Please design the rear closure of a thruster pod. It carries the drive's bearing and shaft seal, and a propeller guard screws on to it.

Take the pod's tail face as zero, forward positive.

- **Pod:** 56 mm outside, a 49 mm sealing bore to +7, then an M48 × 1 female thread from +7.5 to +15.
- **Motor mount:** a 45.5 mm flange lies against your front face at +14. Its 16 mm nose reaches back to -7. Two M2.5 screws sit at 20 mm radius.
- **Bearing:** 13 × 5 mm, from -7 to -12, on a 4 mm shaft with a 7 mm clip behind it.
- **Seal cartridge:** 16 mm, pushed in from behind to -14; it needs a seat 6 mm deep.
- **Guard:** M54 × 1 female thread, from the pod's face to -6.

Sea water presses with 1.5 MPa. The shaft pushes forward with 41 N. We need 600 a year, and the closure must unscrew for service.

Bearing, motor nose and pod must share one axis, so I turn the part from 6061-T6 bar with the spigot, hollow, nose bore and bearing seat in one chucking. The cone, guard thread and cartridge seat follow from the other side, held by the spigot.

Water pushes the closure in with 1.5 × π/4 × 49² = 2.8 kN. A 6 mm flange takes that on the pod's face at about 10 MPa, so the M48 thread only holds the part in place. The O-ring groove lies behind the thread and keeps it dry.

A 35 mm hollow removes weight. The wall left at its corner is 2.5 mm; as a clamped plate it sees at most 0.75 × 1.5 × (17.5/2.5)² = 55 MPa.

The outside tapers from 36 to 21 mm toward the propeller. Two 3 mm holes in the flange take a pin spanner. The part is hard anodised, with the bearing seat and nose bore masked: the coating would close each by about 0.05 mm, and the bearing would not go in.

CAD program (OpenSCAD, mm):

```openscad
// Tail cone; z runs forward, and the pod's tail face lies at z = -20.

$fn = 192;

EDGE = 0.3;
LEAD_IN = 0.5;
PITCH = 0.45;  // M2.5
GROOVE = [2.5, 1.6];  // 2 mm O-ring cord: width and depth of its room, 20% squeeze
COATED_SLIP = 0.15;  // a spigot's play in a sealing bore, of which their anodising takes 0.1
SEAL_LEAD = 1.2;
POD_TAIL = -20;
POD_BORE = 49;
CONE_X = [-40, -6];
CONE_D = [21, 36];
CONE_FLANGE_X = -26;
GUARD_THREAD = 54;
CONE_SEAL_X = -16;
CONE_THREAD = 48;
CONE_RELIEF_X = [-13.5, -11.5];
CONE_HOLLOW_D = 35;
CONE_HOLLOW_X = -23.5;
SPANNER_R = 22.5;
SPANNER_HOLE = 3;
// a 624 bearing takes thrust and water pressure
BEARING_D = 13;
BEARING_W = 5;
BEARING_AT = -7;
WEB_HOLE = 8;
MOUNT_NOSE_D = 16;
MOUNT_SCREW_R = 20;
CARTRIDGE_D = 16;
CARTRIDGE_X = -34;
CARTRIDGE_SEAT = 6;

eps = 0.01;
tip = CONE_X[0];
face = CONE_X[1];
spigot = POD_BORE - COATED_SLIP;
step = CARTRIDGE_X - BEARING_AT - 0.2;
web = CARTRIDGE_X - BEARING_AT - BEARING_W;

function point(c) = [c[0] / 2, c[1]];
function toward(a, b, size) = a + size * (b - a) / norm(b - a);

// The half section of a turned piece; a corner is diameter, z and, if it has one, its chamfer.
module half_section(corners) {
    n = len(corners);
    polygon([
        for (i = [0 : n - 1])
            let (c = corners[i],
                 p = point(c),
                 before = point(corners[(i + n - 1) % n]),
                 after = point(corners[(i + 1) % n]))
            each (len(c) > 2 ? [toward(p, before, c[2]), toward(p, after, c[2])] : [p])
    ]);
}

// A hole upward from z = 0.
module hole(d, depth) {
    translate([0, 0, -eps])
        cylinder(d = d, h = depth + eps);
}

// A blind thread, and its tap drill two pitches deeper.
module tapped(d, depth) {
    hole(d, depth);
    hole(d - PITCH, depth + 2 * PITCH);
}

// The half section of a groove.
module groove(d0, d1, z0, z1) {
    translate([d0 / 2, z0])
        square([(d1 - d0) / 2, z1 - z0]);
}

// The groove in a spigot whose O-ring seals in this bore.
module seal_groove(bore, z) {
    groove(bore - 2 * GROOVE[1], bore + 1, z - GROOVE[0] / 2, z + GROOVE[0] / 2);
}

module cone_section() {
    difference() {
        half_section([
            [CONE_D[0], tip],
            [CONE_D[1], CONE_FLANGE_X],
            [GUARD_THREAD, CONE_FLANGE_X, 0.7],
            [GUARD_THREAD, POD_TAIL, EDGE],
            [spigot, POD_TAIL],
            [spigot, CONE_RELIEF_X[0] - LEAD_IN],
            [CONE_THREAD, CONE_RELIEF_X[0]],
            [CONE_THREAD, face, 0.7],
            [CONE_HOLLOW_D, face, EDGE],
            [CONE_HOLLOW_D, CONE_HOLLOW_X],
            // the bore that takes a motor mount's nose, the bearing and the cartridge, from its dry mouth outward
            [MOUNT_NOSE_D, CONE_HOLLOW_X, LEAD_IN],
            [MOUNT_NOSE_D, step],
            [BEARING_D, step, EDGE],
            [BEARING_D, web],
            [WEB_HOLE, web],
            [WEB_HOLE, CARTRIDGE_X],
            [CARTRIDGE_D, CARTRIDGE_X],
            [CARTRIDGE_D, CARTRIDGE_X - CARTRIDGE_SEAT + SEAL_LEAD],
            [CARTRIDGE_D + 0.8, CARTRIDGE_X - CARTRIDGE_SEAT]
        ]);
        groove(CONE_THREAD - 1.5, CONE_THREAD + 0.1, CONE_RELIEF_X[0], CONE_RELIEF_X[1]);
        seal_groove(POD_BORE, CONE_SEAL_X);
    }
}

difference() {
    rotate_extrude()
        cone_section();
    for (side = [-1, 1]) {
        translate([0, side * SPANNER_R, CONE_FLANGE_X])
            hole(SPANNER_HOLE, SPANNER_HOLE);
        translate([side * MOUNT_SCREW_R, 0, face])
            mirror([0, 0, 1])
                tapped(2.5, 5);
    }
}
```
